Under a thin kitchen worktop, this beam carries one bracket of a tipping cooking head. It spans 746 mm between two frame rails 40 mm deep, with its top flush with theirs.

Measured from the beam's centre, the bracket's foot covers 29 mm to one side and 33 mm to the other. It has four 7 mm holes for M6, at ±15 mm across and ±63 mm along. A bundle of five cables must rise 17 mm off centre, through a bush that needs an 18 mm hole, and be clipped along the beam. At worst the foot brings 180 N down and a 126 N m couple along the span. We need 1,200 a year in a damp cabinet.

An open channel suits this load, because the cables can lie inside it and still be reached. It is laser-cut from 1.5 mm 304 and folded twice, 76 mm wide so that the whole foot has metal under it.

The couple at mid-span gives 63 N m and the weight 34 N m. With 30 mm flanges the section modulus beside the cable hole is about 710 mm³, so the stress is 137 MPa against roughly 205 MPa yield. Flanges of 20 mm would give about 300 MPa and fail.

Four 6 mm holes take M6 clinch studs, so the bracket can be fitted from above with nobody holding a nut below. An 18 mm hole, 17 mm off centre, takes the cables' bush.

The part in CadQuery (millimetres):

```python
"""Bearer. The channel under each bracket's foot."""

import cadquery as cq

TUBE = 25
FRAME_FRONT = 52
FRAME_BACK = 848
CROSS_RAIL = FRAME_BACK - FRAME_FRONT - 2 * TUBE
BEARER_W, BEARER_H, BEARER_T, BEARER_X = 76, 30, 1.5, 204
SHELL_R = 1.5
STAND_BOLT_XS = (189, 219)
STAND_BOLT_Y = 63
BUSH_X, BUSH_D = 221, 18

SIDES = (-1, 1)

inside = (
    cq.Workplane("XY", origin=(0, 0, -BEARER_H))
    .box(BEARER_W - 2 * BEARER_T, CROSS_RAIL, BEARER_H - BEARER_T, centered=(True, True, False))
    .edges("|Y and >Z")
    .fillet(SHELL_R)
)

bearer = (
    cq.Workplane("XY", origin=(0, 0, -BEARER_H))
    .box(BEARER_W, CROSS_RAIL, BEARER_H, centered=(True, True, False))
    .edges("|Y and >Z")
    .fillet(SHELL_R + BEARER_T)
    .cut(inside)
    .faces(">Z")
    .workplane(origin=(0, 0, 0))
    .pushPoints([(x - BEARER_X, j * STAND_BOLT_Y) for x in STAND_BOLT_XS for j in SIDES])
    .hole(6)  # M6 clinch studs
    .pushPoints([(BUSH_X - BEARER_X, 0)])
    .hole(BUSH_D)
)

result = bearer
```
